- A cover for the position sensors on the outside of a vacuum gate valve. It protects them and their soldered leads.
- Each valve has two equal seats. One holds the sensors; the other is empty, and its cover gets a blanking plug in place of the socket.
- Datum: the seat's floor and axis. The seat is a bore of Ø68 mm, 4 mm deep, in a 304L plate.
- Two magnetic sensors stand 10 mm high on a radius of 22 mm, with hexagons 10 mm across flats.
- A cable socket with thread M8 × 0.5 enters from the side, 14 mm above the floor. It reaches 5 mm inward from its hexagon.
- A bridge piece stands 36 mm from the axis on one side.
- Loads: handling and the pull of a light cable. The valve is baked at 120 °C, in room air.
- Yearly need: 40.

Aluminium 6061 suits a cover over magnetic sensors, because it does not draw off the field they read. The can is turned from bar and brushed.

- **Held by its fit.** The outside is 68.06 mm, so it presses into the Ø68 seat with 0.06 mm of interference and needs no screws. Aluminium expands more than the steel plate: over a bake of 100 K the fit tightens by 68 × 6 × 10⁻⁶ × 100 = 0.04 mm. A 0.5 mm chamfer starts it in the seat.
- **Inside Ø63 mm.** The sensors' corners reach a radius of 27.8 mm, which leaves 3.7 mm to the wall.
- **Inside height 23 mm.** The socket's body ends 18 mm up, so 5 mm remain above it for the leads.
- **Wall 2.5 mm.** It gives the socket's fine thread five turns, and the can passes the bridge with 2 mm to spare.

The roof is 3 mm thick, with its outer edge rounded to 4 mm.

CAD program (build123d, mm):

```python
"""Sensor can. The seat's floor lies at z = 4, and the can's axis is the z axis."""

from build123d import *

PRESS = 0.02
CAN_D = 68
CAN_H = 30
CAN_SEAT_Z = 4
SENSOR_SOCKET_Z = 18
CENTRE = ((0, 0),)
CUT = Mode.SUBTRACT


def sketch_plane(axis, level):
    """The sketch's coordinates are (y, z) along "x", (x, z) along "y" and (x, y) along "z"; axis may be a plane."""
    if isinstance(axis, Plane):
        return axis.offset(level), axis.z_dir
    return {"x": (Plane.YZ.offset(level), (1, 0, 0)), "y": (Plane.XZ.offset(-level), (0, 1, 0)), "z": (Plane.XY.offset(level), (0, 0, 1))}[axis]


def boss(d, start, end, at=CENTRE, axis="z", mode=Mode.ADD, bore=0):
    plane, way = sketch_plane(axis, start)
    with BuildSketch(plane) as sketch:
        with Locations(*at):
            Circle(d / 2)
            if bore:
                Circle(bore / 2, mode=CUT)
    extrude(sketch.sketch, amount=end - start, dir=way, mode=mode)


def holes(d, start, end, at=CENTRE, axis="z"):
    boss(d, start, end, at, axis, CUT)


with BuildPart() as piece:
    boss(CAN_D + 3 * PRESS, CAN_SEAT_Z, CAN_H)
    fillet(piece.edges().sort_by(Axis.Z)[-1], 4)
    chamfer(piece.edges().sort_by(Axis.Z)[0], 0.5)
    holes(CAN_D - 5, CAN_SEAT_Z, CAN_H - 3)
    holes(8, -CAN_D, 0, [(0, SENSOR_SOCKET_Z)], "x")

result = piece.part
```
